- Job: guards a holding brake on the end of a linear slide against knocks and chips.
- Datum: brake axis and the outer face of the end plate it stands on.
- Brake: Ø52, its screw heads reaching 25.5 out. It is fixed to the plate, not to this part.
- End plate: M4 threads at ±24, ±24. The same four screws hold a lid on the outer end.
- A feeler gauge must reach the brake's two discs from above; they lie between 14 and 20 out.
- The machine's surface is 31 below the axis.
- No working load.
- 200 a year.

With the brake held by its own screws, this is only a shell, and it should add little height. It is a 57 mm square, milled from 6061-T6, with a 53 mm bore. That leaves 0.5 mm round the brake and walls 2 mm thick at their thinnest.

The square's corners have the metal for four 4.5 mm through holes, so the lid's long screws clamp lid and housing to the plate together and the part needs no threads. Its underside is 2.5 mm above the machine's surface.

The length of 26 clears the brake's screw heads by 0.5 mm. A 10 mm port in the top, centred 17 out, lets the gauge in and is 8 mm wide at both 14 and 20. Centred 19 out, it would only begin at 14, where the first disc's inner face lies. It would be under 2 mm wide there, so the gauge could not enter on that side. Left open, the port would let dust and chips fall in on the brake's discs. A self-adhesive polyester disc of 16 mm therefore covers it, with 3 mm all round to stick on. It is peeled off for gauging and then renewed.

The part in build123d (millimetres):

```python
"""Brake housing."""

from build123d import *

CLEAR = {3: 3.4, 4: 4.5, 5: 5.5}
BOX_W = 57
BOX_L = 26
BOX_R = 4
BOX_SCREW = 24
PORT_D, PORT_AT = 10, 17  # for a feeler gauge; a self-adhesive disc of 16 covers the port
BOX_BORE = 53
HANG = (Align.CENTER, Align.CENTER, Align.MAX)


def corners(a, b, centre=(0, 0)):
    return [(centre[0] + i * a, centre[1] + j * b) for i, j in ((-1, -1), (1, -1), (1, 1), (-1, 1))]


BOX_SCREWS = corners(BOX_SCREW, BOX_SCREW)


def drill(d, deep):
    Cylinder(d / 2, deep, align=HANG, mode=Mode.SUBTRACT)


with BuildPart() as box:
    with BuildSketch():
        RectangleRounded(BOX_W, BOX_W, BOX_R)
        Circle(BOX_BORE / 2, mode=Mode.SUBTRACT)
        with Locations(*BOX_SCREWS):
            Circle(CLEAR[4] / 2, mode=Mode.SUBTRACT)
    extrude(amount=BOX_L)
    with Locations(Location((0, BOX_W / 2, PORT_AT), (-90, 0, 0))):
        drill(PORT_D, BOX_W / 2)

result = box.part
```
